Technicians pull a fan unit out of a running switch by this blue grip, with 50 N along the pull and up to 30 N sideways. It fixes to the unit's face at the right: two notches 5.9 mm high, 15 mm above and below the middle height, run from 15.95 mm right of centre to steel ears at 20.6 mm, through which 2.2 mm screws enter from the right, 5.6 mm behind the face. Air enters left of 15.1 mm, where as little as possible may be covered; a half-round button, 20.6 mm high and reaching 13.4 mm ahead of the face, has its back 20.3 mm right of centre and needs a stop after 4.1 mm of leftward travel, with a place for the opposing finger and an airflow label. It may reach 30 mm ahead of the face; 100,000 are needed a year.

A loop standing on edge gives a full grip and hides almost none of the air inlet: it spans 14.8 to 21.4 mm right of centre and reaches 25.8 mm ahead. The button lies inside it. A 1.4 mm web closes the loop's front part; its right side, at 16.2 mm, is the button's stop, and its left side takes the finger and has a 0.2 mm recess for the label.

The material is PC-ABS V0, moulded in two halves that part at the web, with 1° of draft and no side core. A solid section of 7 × 6.6 mm would sink, so a groove 2 mm wide and 4.4 mm deep leaves walls of 2.2 to 2.6 mm.

Two tenons, 5.4 mm high, pass the notches, with 1.8 mm pilot holes along the mould's pull. Sideways, 30 N × 31.4 mm on their net section gives up to 46 MPa if the face lends no support. That is close to the limit and needs a test.

The model, in FreeCAD:

```python
"""Handle."""

import math

import FreeCAD as App
import Part
from FreeCAD import Vector

FAN = 40
WIDTH = 46
T = 0.8
INNER = WIDTH / 2 - T
MID = T + FAN / 2
FIXING_Y, FIXING_ZS = 5.6, (MID - 15, MID + 15)
POCKET_H = 0.8
LIP_FACE = INNER - 0.02
EAR_FACE = LIP_FACE - POCKET_H
HANDLE_LEFT, WEB_FACE, HANDLE_RIGHT = 14.8, 16.2, 21.4
LOOP_Y, LOOP_OUT, LOOP_IN, LOOP_EDGE = -6.8, 19, 12, 1.2
LOOP_MID = (LOOP_OUT + LOOP_IN) / 2
GROOVE_W, GROOVE_DEPTH, GROOVE_END, WEB_EDGE = 2, 4.4, -4, -11.5
RECESS_R, RECESS_EDGE, RECESS_DEPTH = 17.2, -12.8, 0.2
TENON_W, TENON_END, TENON_FACE, PILOT = 5.4, 9.6, EAR_FACE - T, 1.8
DRAFT = 1

ORIGIN = Vector(0, 0, 0)
X_AXIS, Z_AXIS = Vector(1, 0, 0), Vector(0, 0, 1)


def profile(corners):
    """A face in the XZ plane from corners given as x, z and rounding radius."""
    points = [Vector(x, 0, z) for x, z, _ in corners]
    starts, ends, arcs = [], [], []
    for i, corner in enumerate(points):
        radius = corners[i][2]
        before = (points[i - 1] - corner).normalize()
        after = (points(i + 1) if callable(points) else points[(i + 1) % len(points)]) - corner
        after.normalize()
        half_angle = before.getAngle(after) / 2
        reach = radius / math.tan(half_angle)
        starts.append(corner + before * reach)
        ends.append(corner + after * reach)
        if radius:
            middle = corner + (before + after).normalize() * (radius / math.sin(half_angle) - radius)
            arcs.append(Part.Arc(starts[i], middle, ends[i]).toShape())
        else:
            arcs.append(None)
    edges = []
    for i, arc in enumerate(arcs):
        edges.append(Part.makeLine(ends[i - 1], starts[i]))
        if arc:
            edges.append(arc)
    return Part.Face(Part.Wire(edges))


def loop(section, end):
    """A section in x and radius, carried round the handle's loop and along both legs to y = end."""
    start = section.translated(Vector(0, LOOP_Y, 0))
    leg = start.extrude(Vector(0, end - LOOP_Y, 0))
    bow = start.revolve(Vector(0, LOOP_Y, 0), X_AXIS, 180)
    return bow.fuse([leg, leg.mirror(ORIGIN, Z_AXIS)])


def segment(radius, edge, depth):
    """The part of a disc about the loop's centre that lies in front of y = edge."""
    half = math.sqrt(radius**2 - (edge - LOOP_Y) ** 2)
    bottom, top = Vector(HANDLE_LEFT, edge, -half), Vector(HANDLE_LEFT, edge, half)
    arc = Part.Arc(bottom, Vector(HANDLE_LEFT, LOOP_Y - radius, 0), top).toShape()
    solid = Part.Face(Part.Wire([arc, Part.makeLine(top, bottom)])).extrude(Vector(depth, 0, 0))
    corners = [e for e in solid.Edges if abs(e.tangentAt(e.FirstParameter).x) > 0.9]
    return solid.makeFillet(1, corners)


slope = math.tan(math.radians(DRAFT))
left, right, floor = slope * (WEB_FACE - HANDLE_LEFT), slope * (HANDLE_RIGHT - WEB_FACE), HANDLE_RIGHT - GROOVE_DEPTH

section = profile([
    (HANDLE_LEFT, LOOP_IN + left, LOOP_EDGE),
    (WEB_FACE, LOOP_IN, 0),
    (HANDLE_RIGHT, LOOP_IN + right, LOOP_EDGE / 2),
    (HANDLE_RIGHT, LOOP_OUT - right, LOOP_EDGE),
    (WEB_FACE, LOOP_OUT, 0),
    (HANDLE_LEFT, LOOP_OUT - left, LOOP_EDGE),
])
handle = loop(section, 0)

# The web that the finger lies on, and that stops the button
handle = handle.fuse(segment(LOOP_MID, WEB_EDGE, WEB_FACE - HANDLE_LEFT))
handle = handle.cut(segment(RECESS_R, RECESS_EDGE, RECESS_DEPTH))

# The groove narrows towards its floor and has round ends
top_half = GROOVE_W / 2
floor_half = top_half - GROOVE_DEPTH * math.tan(math.radians(2 * DRAFT))
groove_section = profile([
    (HANDLE_RIGHT, LOOP_MID - top_half, 0),
    (HANDLE_RIGHT, LOOP_MID + top_half, 0),
    (floor, LOOP_MID + floor_half, 0.5),
    (floor, LOOP_MID - floor_half, 0.5),
])
end_section = profile([
    (HANDLE_RIGHT, LOOP_MID, 0),
    (HANDLE_RIGHT, LOOP_MID + top_half, 0),
    (floor, LOOP_MID + floor_half, 0.5),
    (floor, LOOP_MID, 0),
])
groove_end = end_section.translated(Vector(0, GROOVE_END, 0)).revolve(
    Vector(0, GROOVE_END, LOOP_MID), Vector(-1, 0, 0), 180
)
groove = loop(groove_section, GROOVE_END).fuse([groove_end, groove_end.mirror(ORIGIN, Z_AXIS)])
handle = handle.cut(groove)

# Tenons pass through the grille and take the screws
inset = slope * (TENON_FACE - WEB_FACE)
tenons, pilots = [], []
for z in FIXING_ZS:
    low, high = z - MID - TENON_W / 2, z - MID + TENON_W / 2
    # A wedge tapers along its y, which the rotation turns to x (and its x to z, its z to y)
    wedge = Part.makeWedge(
        low, WEB_FACE, -0.15, -0.15 + inset, low + inset,
        high, TENON_FACE, TENON_END, TENON_END - inset, high - inset,
    )
    tenons.append(wedge.rotated(ORIGIN, Vector(1, 1, 1), 240))
    pilots.append(Part.makeCylinder(PILOT / 2, TENON_FACE - WEB_FACE, Vector(WEB_FACE, FIXING_Y, z - MID), X_AXIS))
handle = handle.fuse(tenons).cut(pilots)

result = handle.removeSplitter()
Part.show(result)
```
